Please design the bearing that guides the stem of a sanitary relief valve where it leaves the product space. The stem is 20 mm stainless steel and slides 20 mm, dry.

The bearing sits in the valve's stainless cap. Take the back of the rubber stem seal as zero: the cap has a 28 mm pocket up to 3, then a 25 mm bore up to 16, where the cap ends. The bearing also backs the seal, which pushes on it with about 300 N at 10 bar and must not be squeezed out past it.

It heats from 20 to 140 °C when the line is steamed, and the stem must not jam then. Parts go in from the seal's side. 1,000 a year.

The stem runs dry against stainless steel, in heat and close to food, which points to PTFE. The bush is turned from rod in one chucking.

A collar, 27.8 mm across and 3 mm high, fills the pocket behind the seal and carries its 300 N to the cap's shoulder. The sleeve is 24.9 mm in the 25 mm bore and ends flush with the cap, which gives 16 mm of guiding length.

Heat sets the bore. Held by the cap, the sleeve's 2.3 mm wall can only grow inwards, by at most 2.3 x 3 x 0.00012 x 120 = 0.1 mm a side; the thicker collar first has 0.1 mm to grow outwards. The bore is therefore 20.3 mm, 0.15 mm a side, so the hot stem still slides. The upper edges of collar and sleeve are rounded by 0.5 mm.

The model, in OpenSCAD:

```openscad
// Stem bush.

$fn = 96;

FIT = 0.1;
LOOSE = 0.3;
SPIGOT_H = 12.5;
CAP_CROWN = [15, 12];
BUSH_R = 12.5;
BUSH_COLLAR_R = 14;
BUSH_COLLAR_H = 3;
STEM_SEAL_H = 8.5;
STEM_R = 10;
FILLET = 0.5;

bore = STEM_R + LOOSE / 2;
sleeve = BUSH_R - FIT / 2;
collar = BUSH_COLLAR_R - FIT;
top = CAP_CROWN[1] + SPIGOT_H - STEM_SEAL_H;

// Half section of a ring around the bore, its top outer corner rounded
module ring_profile(r, h) {
    polygon(concat(
        [[bore, 0], [r, 0]],
        [for (a = [0 : 7.5 : 90]) [r - FILLET + FILLET * cos(a), h - FILLET + FILLET * sin(a)]],
        [[bore, h]]
    ));
}

module bush() {
    rotate_extrude()
        union() {
            ring_profile(collar, BUSH_COLLAR_H);
            ring_profile(sleeve, top);
        }
}

bush();
```
